Lift for a 55 g indoor drone comes from four propellers, and this one turns anticlockwise, seen from above. It must give 0.135 N in hover, and about 0.2 N at 22,000 rpm, where the motor offers 1.0 mN m. The origin is on the axis, at the hub's underside. A plain 1.0 mm shaft rises 3.0 mm above it; a fixed ring of radius 2.8 mm lies 0.35 mm below. The drone's body comes within 28.8 mm of the axis. It will hit furniture and fingers, and owners replace it by hand. We need 400,000 a year.

Hovering power falls as the disc grows, so the propeller takes nearly all the room there is: 55 mm across, which leaves 1.3 mm to the body. It is moulded in PP, because a blade that bends survives the furniture and is kinder to fingers.

There are two blades. Their angle falls from 32° at the hub to 13° at a radius of 24 mm, which keeps the pitch at about 30 to 35 mm over the outer part. The chord is widest, about 8 mm, at a radius of 15 mm. In the middle of the chord the blade is 0.9 mm thick.

The bore is 1.2 mm wide with three flats that leave 0.9 mm between them. They bite the 1.0 mm shaft, yet the propeller can be pulled off again. The bore is 3.0 mm deep, so the shaft's tip bottoms and sets the height. A cone at its mouth guides the shaft in.

The model, in FreeCAD:

```python
"""Propeller B. Turns anticlockwise, seen from above."""

import math
import FreeCAD as App
import Part
from FreeCAD import Vector

CAN_L = 16
Z_CAN = 2.3
SHAFT_OUT = 5
Z_CAN_TOP = Z_CAN + CAN_L
PROP_R, HUB_D, HUB_H, Z_HUB, BLADE_Z, HUB_EYE = 27.5, 3.9, 3.7, 20.3, 1.5, 0.6
HUB_BORE, HUB_GRIP, HUB_DEPTH = 1.2, 0.9, Z_CAN_TOP + SHAFT_OUT - Z_HUB  # three flats bite the shaft, whose tip bottoms
BLADE_ROWS = ((1, 1.2, 32), (5, 2.1, 31), (10, 3.25, 25), (15, 3.8, 19), (20, 3.6, 15), (24, 2.8, 13))
BLADE_THICK, BLADE_EDGE, BLADE_CAMBER = 0.9, 0.4, 0.06


def tan(degrees):
    return math.tan(math.radians(degrees))


def spline(points, **options):
    curve = Part.BSplineCurve()
    curve.interpolate(Points=points, **options)
    return curve.toShape()


def blade_sections():
    """Radius, half width, slope and camber of the wing from which a blade's outline is cut."""
    rows = [*BLADE_ROWS, (PROP_R + 0.5, 2.2, 10)]
    return [(r, half + 0.3, tan(angle), BLADE_CAMBER * half * 2) for r, half, angle in rows]


wires = []
for r, half, slope, camber in blade_sections():
    upper, lower = ([Vector(r, k * half, BLADE_Z + k * half * slope + way * (BLADE_EDGE if k else BLADE_THICK) * math.hypot(1, slope) / 2 + camber * (0.5 - k * k)) for k in (-1, 0, 1)] for way in (1, -1))
    wires.append(Part.Wire([spline(upper, Parameters=[0.0, 1.0, 2.0]), Part.makeLine(upper[2], lower[2]),
                            spline(lower[::-1], Parameters=[0.0, 1.0, 2.0]), Part.makeLine(lower[0], upper[0])]))
wing = Part.makeLoft(wires, True, False, False, 8)

edge = [(r, half) for r, half, _ in BLADE_ROWS] + [(PROP_R - 1, 1.6)]
points = [Vector(x, y, -2) for x, y in [*[(r, -half) for r, half in edge], (PROP_R, 0), *edge[::-1]]]
outline = Part.Wire([spline(points), Part.makeLine(points[-1], points[0])])
blade = Part.Face(outline).extrude(Vector(0, 0, HUB_H + 4)).common(wing)

origin, up = Vector(0, 0, 0), Vector(0, 0, 1)
hub = Part.makeCylinder(HUB_D / 2, HUB_H).rotated(origin, up, 90)
hub = hub.makeFillet(0.45, [e for e in hub.Edges if e.CenterOfMass.z > HUB_H - 0.01])
propeller = hub.multiFuse([blade, blade.rotated(origin, up, 180)]).removeSplitter()

corners = [Vector(HUB_GRIP * math.cos(math.radians(a)), HUB_GRIP * math.sin(math.radians(a)), 0) for a in (0, 120, 240)]
grip = Part.Face(Part.makePolygon(corners + corners[:1])).extrude(Vector(0, 0, HUB_DEPTH))
bore = Part.makeCylinder(HUB_BORE / 2, HUB_DEPTH).rotated(origin, up, 180).common(grip)
propeller = propeller.cut(bore)
propeller = propeller.cut(Part.makeCylinder(HUB_EYE / 2, HUB_H))
propeller = propeller.cut(Part.makeCone(HUB_BORE / 2 + 0.15, HUB_GRIP / 2 - 0.05, 0.35))

result = propeller.removeSplitter()
Part.show(result)
```
